This part holds one rotor of a water rescue quadcopter and shields it from above and from the side. One design serves all four corners; 2,000 a year. Datum: rotor axis, heights z above the keel, x pointing away from the hull; mm.

- Motor: hangs from a face at z 83 by four M3 on a 25 circle; 46 across.
- Hub disc: 50 across and 2 thick, lies on top at z 85 under the heads of the motor's screws.
- Propeller: 305 across, hub z 44 to 52, blowing down.
- Hull: round seat of radius 184 on the inboard side. M4 nuts facing up at (-72.8, ±179.6), z 59.8, and one facing the axis at x -184, z 59.8, standing 0.8 proud. The hull's outer side, of radius 391 about (-441.9, 0), rises beside the upward nuts.
- Speed controller, 60 x 25 x 9, on a 92 x 34 cooling plate with screws at 82 x 22, centred on radius 120, in the draught. It lies at +126° or -126° from x, depending on the corner. Its cable enters the hull in that direction at z 75; the plug needs a 12 hole.
- Loads: 29 N thrust; 100 N down at x 179.
- Sea water and sun.

At 2,000 a year a mould pays, and glass-filled polypropylene is stiff, light and indifferent to salt water. It must be a UV-stabilised grade, as the sun makes plain polypropylene brittle.

The top has three channel spokes 13 mm deep under a 2 mm skin, with 13 grille rings at 10.3 mm pitch and nine thin ribs between them. The two inboard spokes widen from 22 to 34 mm to house the speed controller. Both have the pocket, bosses and cable hole, so one moulding fits every corner. A cup shrouds the motor.

The blades turn less than 30 mm below the grille. Six rings at 20 mm pitch would leave gaps of 17 to 21 mm, through which a finger can reach them; the gaps must stay under 8 mm. So there are 13 rings, evenly spaced between the cup at radius 28 and the flange at 170, which leaves gaps of (142 - 13 x 2.6) / 14 = 7.7 mm, with three ribs between neighbouring spokes so that the rings don't spread. They cover more of the draught than six would, so the thrust must be measured behind them before the mould is cut.

The 100 N acts 252 mm from the line of the two upright screws. So the lugs there are 4 mm thick with a 2 mm lip, and the rim swells inward by up to 2 mm behind them. The outer spoke's walls sweep 20 mm down the rim. The radial screw, 111 mm behind the lugs' screws, takes 100 x 252 / 111 = 227 N.

Rim, spokes and cup have 0.6° of draft. The sprue stands in a shallow well at the hub and is drilled out at 6 mm, so the top stays flat there.

CAD program (CadQuery, mm):

```python
"""Guard."""

import math
import cadquery as cq

ROTOR_OFFSET = 312.5
CORNERS = [(-1, -1), (1, -1), (1, 1), (-1, 1)]
RING_R = 298
RING_HALF = 93
SEAT_R = 184
ROOT = 0.5  # fillet in the inside corners of the mouldings
EAR_BOLT = (134, 388)
EAR_TOP = 59
NUT_FLANGE = 0.8
CLEAR = {2: 2.4, 3: 3.4, 4: 4.5}
PILOT = 1.75  # for 2.2 mm tapping screws
GUARD_R, GUARD_TOP, GUARD_BOTTOM, GUARD_SKIN = 181, 85, 29, 2
GUARD_UNDER = GUARD_TOP - GUARD_SKIN
RIM_IN, RIM_DRAFT, FLANGE_IN = 178.8, 0.6, 170
GRILLE_RINGS, GRILLE_W, GRILLE_H = 13, 2.6, 3
RIB_TURNS, RIB_W, RIB_H = (33, 62, 91, 158, 180, 202, 269, 298, 327), 2, 4  # three between neighbouring spokes, clear of their roots at the cup
SPOKE_ANGLE, SPOKE_DEPTH, SPOKE_WALL = 126, 13, 1.6
OUTER_SPOKE_W, NECK_W, POCKET_W, POCKET_FROM = 20, 22, 34, 71
CUP_R, CUP_DEPTH, CUP_WALL, WIRE_SLOT = 28, 26, 1.8, 10
GRILLE_PITCH = (FLANGE_IN - CUP_R + GRILLE_W) / (GRILLE_RINGS + 1)  # leaves gaps of 7.7 mm, which keep fingers from the blades
GRILLE_RADII = [CUP_R - GRILLE_W / 2 + k * GRILLE_PITCH for k in range(1, GRILLE_RINGS + 1)]
SPOKE_KINDS = [(0, False), (SPOKE_ANGLE, True), (-SPOKE_ANGLE, True)]  # angle, and whether it widens
SPOKE_FOOT, SPOKE_LEAN = GUARD_UNDER - SPOKE_DEPTH, SPOKE_DEPTH * math.tan(math.radians(RIM_DRAFT))  # spokes and cup have the rim's draft
GUARD_ROOT, GUARD_CORNER = 1, 1.5  # radii in the level and the upright inside corners of rim, spokes, cup and lugs
GATE_WELL_D, GATE_SINK, SPRUE_HOLE = 10, 0.6, 6  # the sprue stands in a well and is drilled out, so neither stub nor burr lifts the hub disc
LUG_Z, LUG_T, LUG_LIP = EAR_TOP + NUT_FLANGE, 4, 2
LUG_OUTLINE = [(-38, 170), (-44, 184), (-100, 193), (-100, 140), (-38, 140)]
SWELL_ANGLE, SWELL_T, SWELL_R, SWELL_DRAFT = 106, 2, 230, 2  # the rim swells inward behind each lug, under the flange
KNEE_LEG, KNEE_R = 20, 24  # the outer spoke's walls sweep down into the rim
RIM_SCREW_Z, RIM_PAD = LUG_Z, 11
CABLE_Z = 75
CABLE_HOLE = 12
MOTOR_PCD = 25
ESC_AT = 120
SPREADER_PITCH = (82, 22)


def slope(degrees):
    return math.tan(math.radians(degrees))


def grid(pitch):
    return [(sx * pitch[0] / 2, sy * pitch[1] / 2) for sx, sy in CORNERS]


def turn(angle):
    return cq.Location((0, 0, 0), (0, 0, 1), angle)


def on_seat(angle, z):
    """A place on a seat's wall, seen from its guard; z points at the rotor."""
    return turn(angle) * cq.Location((SEAT_R, 0, z), (0, 1, 0), -90)


def copies(body, places):
    """The body at each of those places."""
    return cq.Compound.makeCompound([body.val().moved(place) for place in places])


GUARDS = [cq.Location((sx * ROTOR_OFFSET, sy * ROTOR_OFFSET, 0), (0, 0, 1), math.degrees(math.atan2(sy, sx))) for sx, sy in CORNERS]
LUG_BOLT = (GUARDS[2].inverse * cq.Location((*EAR_BOLT, 0))).toTuple()[0]


def turned(*profile):
    """A solid of revolution about z from its half section (radius, z)."""
    return cq.Workplane("XZ").polyline(profile).close().revolve(360, (0, 0, 0), (0, 1, 0))


def tube(inner, outer, z0, z1):
    return turned((inner, z0), (outer, z0), (outer, z1), (inner, z1))


def spoke_outline(wide, inset):
    """Plan of a spoke along x: the outer one is plain, the inboard ones widen to a pocket."""
    start, end = CUP_R - 8, GUARD_R + 5
    if wide:
        side = [(start, NECK_W / 2 - inset), (POCKET_FROM + inset, NECK_W / 2 - inset), (POCKET_FROM + inset + 2, POCKET_W / 2 - inset), (end, POCKET_W / 2 - inset)]
    else:
        side = [(start, OUTER_SPOKE_W / 2 - inset), (end, OUTER_SPOKE_W / 2 - inset)]
    outline = [(x, -y) for x, y in side] + side[::-1]
    return outline + outline[:1]


def with_spokes(plan, inset, mode="a"):
    """The plan with the three spokes added or subtracted."""
    for angle, wide in SPOKE_KINDS:
        plan = plan.polygon(spoke_outline(wide, inset), angle, mode=mode)
    return plan


def guard_pockets(outer, inset, between):
    """The three drafted rooms from the cup out to that radius, with round upright corners: in the spokes or between them."""
    r_out, r_in = outer + SPOKE_LEAN, CUP_R - SPOKE_LEAN
    if between:
        plan = with_spokes(cq.Sketch().circle(r_out).circle(r_in, mode="s"), inset, "s")
    else:
        plan = with_spokes(cq.Sketch(), inset).circle(r_out, mode="i").circle(r_in, mode="s")
    plan = plan.clean().vertices().fillet(GUARD_CORNER)
    return cq.Workplane("XY", origin=(0, 0, SPOKE_FOOT)).placeSketch(plan).extrude(SPOKE_DEPTH, taper=RIM_DRAFT)


def guard_wheel():
    """Rim, motor cup and the three channel spokes, with round inside corners."""
    lean, cup_in, cup_end = slope(RIM_DRAFT), CUP_R - CUP_WALL, GUARD_UNDER - CUP_DEPTH
    channels, bays = guard_pockets(RIM_IN, SPOKE_WALL - SPOKE_LEAN, False), guard_pockets(RIM_IN, SPOKE_LEAN, True)
    windows = guard_pockets(FLANGE_IN, SPOKE_LEAN, True)
    wheel = turned((0, GUARD_TOP), (GUARD_R - lean * (GUARD_TOP - LUG_Z), GUARD_TOP), (GUARD_R, LUG_Z), (GUARD_R - lean * (LUG_Z - GUARD_BOTTOM), GUARD_BOTTOM),
                   (RIM_IN + lean * (GUARD_UNDER - GUARD_BOTTOM), GUARD_BOTTOM), (RIM_IN + SPOKE_LEAN, SPOKE_FOOT), (CUP_R - SPOKE_LEAN, SPOKE_FOOT),
                   (CUP_R - lean * CUP_DEPTH, cup_end), (cup_in + lean * CUP_DEPTH, cup_end), (cup_in, GUARD_UNDER), (0, GUARD_UNDER))
    wheel = wheel.faces(">Z").edges().fillet(1.5)
    wheel = wheel.faces("|Z").faces(">Z[-2]").edges().fillet(GUARD_ROOT)
    for room in channels.solids().vals() + bays.solids().vals():
        wheel = wheel.cut(cq.Workplane(obj=room).faces(">Z").edges().fillet(GUARD_ROOT))
    wheel = wheel.cut(windows)
    wheel = wheel.cut(windows.faces(">Z").wires().toPending().extrude(GUARD_SKIN, combine=False))
    well = turned((0, GUARD_TOP - GATE_SINK), (GATE_WELL_D / 2 - GATE_SINK, GUARD_TOP - GATE_SINK), (GATE_WELL_D / 2, GUARD_TOP), (0, GUARD_TOP))
    return wheel.cut(well)


def guard_lug():
    """The plate that lies on an ear of the hull, with a lip along its free edge and a round root on the rim."""
    tip, root = cq.Vector(*LUG_OUTLINE[1]), cq.Vector(*LUG_OUTLINE[2])
    lean, top, run, reach = slope(RIM_DRAFT), LUG_Z + LUG_T, 2 * GUARD_ROOT, root.Length + 1
    section = (
        cq.Sketch()
        .polygon([(RIM_IN + 1, LUG_Z - run), (GUARD_R - lean * run, LUG_Z - run), (GUARD_R, LUG_Z), (reach, LUG_Z), (reach, top),
                  (GUARD_R - lean * LUG_T, top), (GUARD_R - lean * (LUG_T + run), top + run), (RIM_IN + 1, top + run), (RIM_IN + 1, LUG_Z - run)])
        .vertices(cq.selectors.BoxSelector((GUARD_R - 1, LUG_Z - 1, -1), (GUARD_R + 1, top + 1, 1)))
        .fillet(GUARD_ROOT)
    )
    plan = cq.Workplane("XY", origin=(0, 0, LUG_Z - run)).polyline(LUG_OUTLINE).close().extrude(LUG_T + 2 * run)
    lug = cq.Workplane("XZ").placeSketch(section).revolve(360, (0, 0, 0), (0, 1, 0)).intersect(plan)

    lip = (
        cq.Sketch()
        .polygon([(0, 0), (0.1, -LUG_LIP), (1.7, -LUG_LIP), (1.8, 0), (1.8 + run, 0), (1.8 + run, 1), (0, 1), (0, 0)])
        .vertices(cq.selectors.NearestToPointSelector((1.8, 0, 0)))
        .fillet(GUARD_ROOT)
    )
    along = tip - root
    lip_plane = cq.Plane(origin=tip + cq.Vector(0, 0, top), xDir=along.cross(cq.Vector(0, 0, 1)), normal=along)
    lug = lug.union(cq.Workplane(lip_plane).placeSketch(lip).extrude(-along.Length))

    # Room for the ring: only the sector that meets the lug, seen from the ring's centre
    clear = RING_R + RING_HALF + 1
    room = (
        cq.Workplane("XZ")
        .polyline([(clear - 40, LUG_Z - 10), (clear + 0.2, LUG_Z - 10), (clear, LUG_Z), (clear + 0.2, LUG_Z + 10), (clear - 40, LUG_Z + 10)])
        .close()
        .revolve(15, (0, 0, 0), (0, 1, 0))
        .rotate((0, 0, 0), (0, 0, 1), 20)
        .translate((-ROTOR_OFFSET * math.sqrt(2), 0, 0))
    )
    return lug.cut(room)


def rim_swelling():
    """A crescent on the rim's inside, thickest under the flange, that runs out to both sides."""
    top, root = GUARD_UNDER + GUARD_SKIN / 2, GUARD_UNDER - GUARD_CORNER
    room = turned((0, top), (SWELL_R - (top - root), top), (SWELL_R, root), (SWELL_R + (root - GUARD_BOTTOM) * slope(SWELL_DRAFT), GUARD_BOTTOM), (0, GUARD_BOTTOM))
    return tube(FLANGE_IN, RIM_IN + 1, GUARD_BOTTOM, top).cut(room.translate((RIM_IN - SWELL_T - SWELL_R, 0, 0)))


def spoke_knee():
    """A web that carries a wall of the outer spoke on down the rim, with the wall's draft."""
    middle, wall = (OUTER_SPOKE_W - SPOKE_WALL) / 2, SPOKE_WALL - 2 * SPOKE_LEAN
    x, z = RIM_IN + 0.5, SPOKE_FOOT
    half = KNEE_LEG / math.sqrt(2)
    inset = (half - KNEE_R + math.sqrt(KNEE_R**2 - half**2)) / math.sqrt(2)  # from the corner to the middle of the arc
    web = (
        cq.Workplane("XY", origin=(RIM_IN, middle, SPOKE_FOOT))
        .rect(3 * KNEE_LEG, wall)
        .workplane(offset=-KNEE_LEG)
        .rect(3 * KNEE_LEG, wall - 2 * KNEE_LEG * slope(RIM_DRAFT))
        .loft(ruled=True)
    )
    side = (
        cq.Workplane("XZ")
        .moveTo(x - KNEE_LEG, z)
        .threePointArc((x - inset, z - inset), (x, z - KNEE_LEG))
        .lineTo(x, z)
        .close()
        .extrude(OUTER_SPOKE_W, both=True)
    )
    return web.intersect(side)


def guard_moulding():
    """The guard as it leaves the mould; x points away from the hull."""
    draft, wheel, swelling, knee = 0.15, guard_wheel(), rim_swelling(), spoke_knee()
    rib = (
        cq.Workplane("YZ", origin=(CUP_R - 1, 0, 0))
        .polyline([(-RIB_W / 2, GUARD_TOP), (-RIB_W / 2, GUARD_UNDER), (draft - RIB_W / 2, GUARD_UNDER - RIB_H),
                   (RIB_W / 2 - draft, GUARD_UNDER - RIB_H), (RIB_W / 2, GUARD_UNDER), (RIB_W / 2, GUARD_TOP)])
        .close()
        .extrude(GUARD_R - CUP_R)
    )
    # for the heat spreader's screws
    boss = turned((0, GUARD_UNDER + 1), (3.2, GUARD_UNDER + 1), (3.2, GUARD_UNDER), (2.4, GUARD_UNDER), (2.25, SPOKE_FOOT), (0, SPOKE_FOOT))
    boss = boss.faces("|Z").faces(">Z[-2]").edges(cq.selectors.RadiusNthSelector(0)).fillet(ROOT)
    pilot = turned((0, GUARD_UNDER - 0.5), (PILOT / 2 - 0.1, GUARD_UNDER - 0.5), (PILOT / 2 + 0.02, SPOKE_FOOT), (0, SPOKE_FOOT))
    boss_places = [turn(angle) * cq.Location((ESC_AT + x, y, 0)) for angle, wide in SPOKE_KINDS if wide for x, y in grid(SPREADER_PITCH)]
    lug = guard_lug()
    slot = (
        cq.Workplane("XY", origin=(0, 0, GUARD_UNDER))
        .rect(6, WIRE_SLOT)
        .workplane(offset=-CUP_DEPTH)
        .rect(6, WIRE_SLOT + 1)
        .loft(ruled=True)
    )

    half = GRILLE_W / 2
    rings = [turned((r - half, GUARD_UNDER), (r + half, GUARD_UNDER), (r + half - 0.3, GUARD_UNDER - GRILLE_H), (r - half + 0.3, GUARD_UNDER - GRILLE_H)).val() for r in GRILLE_RADII]
    guard = cq.Workplane(obj=cq.Compound.makeCompound(rings))
    guard = guard.union(copies(rib, [turn(angle) for angle in RIB_TURNS]))
    # the rings end in the spokes' walls
    spokes = with_spokes(cq.Sketch(), SPOKE_WALL / 2)
    guard = guard.cut(cq.Workplane("XY", origin=(0, 0, SPOKE_FOOT)).placeSketch(spokes).extrude(SPOKE_DEPTH))
    guard = guard.intersect(tube(CUP_R - 1, RIM_IN + 0.4, GUARD_BOTTOM, GUARD_TOP + 1))
    guard = guard.union(wheel)
    guard = guard.union(copies(swelling, [turn(side * SWELL_ANGLE) for side in (1, -1)]))
    guard = guard.union(knee).union(knee.mirror("XZ"))
    # Slots for the motor's wires
    guard = guard.cut(copies(slot, [turn(angle) * cq.Location((CUP_R - 1, 0, 0)) for angle, wide in SPOKE_KINDS if wide]))
    guard = guard.union(copies(boss, boss_places))
    guard = guard.cut(copies(pilot, boss_places))
    guard = guard.union(lug).union(lug.mirror("XZ"))
    # Pad that lands on the rivet nut in the seat
    pad = turned((0, NUT_FLANGE), (RIM_PAD / 2 - 1, NUT_FLANGE), (RIM_PAD / 2, 4), (0, 4))
    guard = guard.union(copies(pad, [on_seat(180, RIM_SCREW_Z)]))
    lug_holes = (
        cq.Workplane("XY", origin=(0, 0, LUG_Z))
        .pushPoints([(LUG_BOLT[0], side * LUG_BOLT[1]) for side in (1, -1)])
        .circle(CLEAR[4] / 2)
        .extrude(LUG_T)
    )
    motor_holes = (
        cq.Workplane("XY", origin=(0, 0, GUARD_UNDER))
        .polarArray(MOTOR_PCD / 2, 0, 360, 4)
        .circle(CLEAR[3] / 2)
        .extrude(GUARD_SKIN)
    )
    return guard.cut(lug_holes).cut(motor_holes)


RIM_HOLES = [(on_seat(180, RIM_SCREW_Z), CLEAR[4]), *[(on_seat(side * SPOKE_ANGLE, CABLE_Z), CABLE_HOLE) for side in (1, -1)]]

guard = guard_moulding()
for place, d in RIM_HOLES:
    guard = guard.cut(copies(tube(0, d / 2, 0, 7), [place]))
guard = guard.cut(cq.Workplane("XY", origin=(0, 0, GUARD_TOP)).circle(SPRUE_HOLE / 2).extrude(-(GUARD_SKIN + 1)))

result = guard
```
